Every slot of a small motor's stator needs insulation between the enamelled wire and the iron.

- Slot: straight flanks from radius 17 mm, 15° to each side of its middle line, between teeth 4.8 mm wide. It ends in an arc of radius 3.6 mm centred at radius 23.2 mm. The mouth at radius 17 mm is 2 mm wide and is closed later by a separate wedge that sits inside this part.
- Core length: 25.5 mm.
- Supply: 300 V DC bus.
- At least 1.2 mm over the surface from wire to iron at the core's ends; no end may stand out more than 2 mm, so that the coils can bend outward.
- The wire is drawn in and must not scrape on iron anywhere along the flanks.
- Winding at 130 °C, with a cut-out at 155 °C. Potted in epoxy afterwards.
- Copper space is precious.
- 60,000 a year.

Wire fills whatever the insulation leaves, so the liner is a thin film: 0.25 mm of PPSU. Its long-term limit of about 160 °C lies above the winding's 130 °C, but only 5 K above the cut-out.

A blank is cut on a steel-rule die and bent hot over a form with the slot's shape. It then springs against the flanks and stays put while the coils are drawn in.

The section follows the slot all the way round its outer end and down both flanks to radius 17 mm, where the tooth tips begin. The wire therefore never meets a bare flank, and the wedge's legs have film behind them over their full height.

The liner is 28.5 mm long and stands out 1.5 mm at each end, which gives the surface distance and leaves room for the coils to bend.

The part in CadQuery (millimetres):

```python
"""Slot liner. Its legs reach the tips of the teeth."""

from math import cos, radians, sin, tan
import cadquery as cq

SHEET_T, SHEETS, END_SHEET_T = 0.5, 48, 0.75
STACK_L = SHEET_T * SHEETS + 2 * END_SHEET_T
SLOTS = 12
TOOTH_W = 4.8
SLOT_ANGLE = 360 / SLOTS
SLOT_TOP = 17
SLOT_CENTRE = 23.2
SLOT_R = SLOT_CENTRE * sin(radians(SLOT_ANGLE / 2)) - TOOTH_W / 2
LINER_T = 0.25
CUFF = 1.5


def slot_half_width(x, inset=0):
    """Half a slot's width at x, between its two parallel-sided teeth."""
    flank = radians(SLOT_ANGLE / 2)
    return x * tan(flank) - (TOOTH_W / 2 + inset) / cos(flank)


def slot_shape(top, inset=0):
    """A pear-shaped slot along +X, from x = top outward."""
    touch = SLOT_CENTRE - (SLOT_R - inset) * sin(radians(SLOT_ANGLE / 2))
    a, b = slot_half_width(top, inset), slot_half_width(touch, inset)
    return (
        cq.Workplane("XY", origin=(0, 0, -CUFF))
        .moveTo(touch, b)
        .lineTo(top, a)
        .lineTo(top, -a)
        .lineTo(touch, -b)
        .threePointArc((SLOT_CENTRE + SLOT_R - inset, 0), (touch, b))
        .close()
    )


lip = SLOT_TOP + LINER_T * sin(radians(SLOT_ANGLE / 2))
liner_l = STACK_L + 2 * CUFF
result = (
    slot_shape(lip)
    .extrude(liner_l)
    .cut(slot_shape(SLOT_TOP, LINER_T).extrude(liner_l))
)
```
